The forearm of our gesturing robot is two end blocks, one at the elbow and one near the wrist, with a motor between them. One piece on each flat side ties the blocks together. Please design that piece. It is also what people see of the forearm.

Measure down from the elbow axis, and sideways from the forearm's centre line. The elbow block has M3 threads at 31 mm, 14.5 mm to each side. The wrist block has them at 132 mm, 8 mm to each side. Both faces lie in one plane. The motor is 28 mm thick and comes within 1 mm of that plane, so nothing may project inward. Two M3 x 4 button-head screws, there only for looks, go into the outer face 67 and 78 mm down, both 5 mm to the same side.

If the hand is blocked, the elbow drive bends the forearm with 8.4 N m in the plane of the piece, shared by the two sides. Eight a year, indoors.

With the motor 1 mm away, the inner side has to be flat, so I use plain plate: 3 mm 6061, laser-cut and anodised grey because it shows.

Each piece takes 4.2 N m. The elbow's screws are 29 mm apart, so each carries about 145 N. The plate is widest there, 36 mm, and 23 mm wide at the wrist, with 3.7 mm round each hole's centre.

Between the ends it narrows in long curves to 16 mm. Two M3 threads sit in this waist, 5 mm off the centre line, and they make the weakest section. About 80 mm³ of section modulus is left beside one, so even the full 4.2 N m gives only 52 MPa. There is no need for a thicker plate or a folded edge.

At their full 4 mm, the screws for these threads would stand 1 mm out of the inner side, 0.4 mm from the round motor. So I have them shortened to 3 mm before they go in, and they end flush with the inner side.

The screw holes are 3.4 mm and drilled in a jig, so that the two sides match. Their play still lets the end blocks tilt by some 2° against each other, so clamp the blocks parallel while the screws are tightened. The model below has only the plate, with a note of the shortened screws beside their threads.

The model, in OpenSCAD:

```openscad
// Forearm plate.

$fn = 96;

CLEAR_3 = 3.4;  // clearance hole
HEAD_SCREW = 14.5;
HEAD_SCREW_Z = -31;
FOREARM_HEADS = [[5, -67], [5, -78]];
FOREARM_PLATE_T = 3;
END_TOP = 127;
END_T = 10;
END_SCREW = 8;
END_SCREW_Z = -END_TOP - END_T / 2;

waist = (HEAD_SCREW_Z + END_SCREW_Z) / 2;
side = [
    [END_SCREW, END_SCREW_Z, 3.7],
    [28, waist - 18, -20],
    [28, waist + 18, -20],
    [HEAD_SCREW, HEAD_SCREW_Z, 3.7]
];

function polar(radius, degrees) = radius * [cos(degrees), sin(degrees)];

// Direction of the belt's straight run from circle a to circle b.
function heading(a, b) =
    atan2(b.y - a.y, b.x - a.x) + asin((a[2] - b[2]) / norm([b.x - a.x, b.y - a.y]));

// An angle brought to between -180 and 180.
function turn(degrees) = (degrees + 540) % 360 - 180;

// A face whose edge runs anticlockwise, like a belt, round circles [x, y, radius]; a negative radius is a hollow corner.
module outline(rounds) {
    n = len(rounds);
    polygon([
        for (i = [0 : n - 1])
            let (
                c = rounds[i],
                start = heading(rounds[(i + n - 1) % n], c),
                sweep = turn(heading(c, rounds[(i + 1) % n]) - start),
                steps = ceil(abs(sweep) * $fn / 360)
            )
            for (k = [0 : steps])
                [c.x, c.y] + polar(c[2], start - 90 + sweep * k / steps)
    ]);
}

module holes(d, points) {
    for (p = points)
        translate(p) circle(d = d);
}

rotate([90, 0, 90])
    linear_extrude(FOREARM_PLATE_T, center = true)
        difference() {
            outline([
                each side,
                for (i = [len(side) - 1 : -1 : 0]) [-side[i].x, side[i].y, side[i][2]]
            ]);
            holes(CLEAR_3, [
                for (s = [-1, 1])
                    each [[s * HEAD_SCREW, HEAD_SCREW_Z], [s * END_SCREW, END_SCREW_Z]]
            ]);
            holes(3, FOREARM_HEADS);  // M3, right through: their screws are shortened to 3 mm, to end flush inside
        }
```
